Where two coils of different phases cross at the ends of a motor's stator, something must keep them apart at 600 V. Heights are above the stack's end face, and angles and radii are about its axis. The gap between the coils is 0.35 mm wide. It lies at 32 mm radius in the middle of the crossing and drifts by 1 mm for every 10 degrees. The coils face each other over 34 degrees, from 7.5 mm up to 17.8 mm. Below the middle, their legs stand about 5 mm apart. The piece goes in from above after winding, before the coils are laced and soaked in resin, and then runs at about 135 °C. There are eighteen crossings in a motor and 5,000 motors a year.

With only 0.35 mm between the coils, a leaf of 0.25 mm PET is about the thickest that goes in easily. It is cut on a steel-rule die and curved hot to a radius of about 31.6 mm, which follows the drifting gap. A flat leaf would spring back and push the coils apart.

It spans 40 degrees, about 23 mm, and so passes the crossing by 3 degrees at each end. The top stands at 19.5 mm, 1.7 mm above the place where the coils last face each other.

The lower edge is at 7.7 mm, just too high in the middle. There a tongue 4.5 mm wide reaches down to 5.5 mm between the coils' legs, covers the bottom of the crossing and keeps the leaf from sliding sideways. Long service at 135 °C is hard on PET and remains to be tested.

The model, in OpenSCAD:

```openscad
// Phase separator. A curved leaf about +x, with a tongue that reaches down between the coils' legs.
// z = 0 is the stack's end face. The z axis is the leaf's own centre of curvature, which lies 5.6 mm from the motor's axis.

$fn = 360;
eps = 0.01;

SLOTS = 18;
POLES = 6;
SLOT_ANGLE = 360 / SLOTS;
LINER_T = 0.25;

// the room that the end turns take, and the gap where two of them cross
COIL_INSIDE = 26.6;
COIL_OUTSIDE = 37.4;
COIL_GAP = 0.35;

COIL_SPAN = 360 / POLES;
OVERHANG = 7;  // degrees that an end turn runs past the middle of its slots
CROSSING = COIL_SPAN / 2 - SLOT_ANGLE;  // degrees from a coil's first slot to where it is as high as the coil outside it

// heights above the stack
SEPARATOR_T = LINER_T;
SEPARATOR_ARC = 40;
SEPARATOR_LOW = 7.7;
SEPARATOR_HIGH = 19.5;
SEPARATOR_TONGUE = 4.5;
SEPARATOR_TONGUE_LOW = 5.5;

function polar(radius, angle) = radius * [cos(angle), sin(angle)];

// An end turn winds outward, so that each coil laps over the next.
END_TURN_RATE = (COIL_OUTSIDE - COIL_INSIDE + COIL_GAP) / (COIL_SPAN + 2 * OVERHANG + 2 * SLOT_ANGLE);
END_TURN_THICK = END_TURN_RATE * 2 * SLOT_ANGLE - COIL_GAP;

// An end turn's middle radius at an angle from its first slot.
function end_turn(angle) = COIL_INSIDE + END_TURN_THICK / 2 + END_TURN_RATE * (angle + OVERHANG);

// The middle of the gap outside an end turn.
function between_coils(angle) = end_turn(angle) + (END_TURN_THICK + COIL_GAP) / 2;

// The radius of the circle through three points.
function arc_radius(a, b, c) =
    norm(b - a) * norm(c - b) * norm(c - a) / (2 * abs(cross(b - a, c - a)));

arc_points = [for (a = [CROSSING - SEPARATOR_ARC / 2, CROSSING, CROSSING + SEPARATOR_ARC / 2])
    polar(between_coils(a), a)];
SEPARATOR_R = arc_radius(arc_points[0], arc_points[1], arc_points[2]);
SEPARATOR_SWEEP = 2 * asin(norm(arc_points[2] - arc_points[0]) / (2 * SEPARATOR_R));

tongue = SEPARATOR_TONGUE / SEPARATOR_R * 180 / PI;

// A sector about +x, from a height to above the leaf.
module wedge(sweep, low) {
    translate([0, 0, low])
        linear_extrude(SEPARATOR_HIGH - low + 1)
            polygon([[0, 0], polar(2 * SEPARATOR_R, -sweep / 2), polar(2 * SEPARATOR_R, sweep / 2)]);
}

module leaf() {
    intersection() {
        translate([0, 0, SEPARATOR_TONGUE_LOW])
            linear_extrude(SEPARATOR_HIGH - SEPARATOR_TONGUE_LOW)
                difference() {
                    circle(SEPARATOR_R + SEPARATOR_T / 2);
                    circle(SEPARATOR_R - SEPARATOR_T / 2);
                }
        union() {
            wedge(SEPARATOR_SWEEP, SEPARATOR_LOW);
            wedge(tongue, SEPARATOR_TONGUE_LOW - eps);
        }
    }
}

leaf();
```
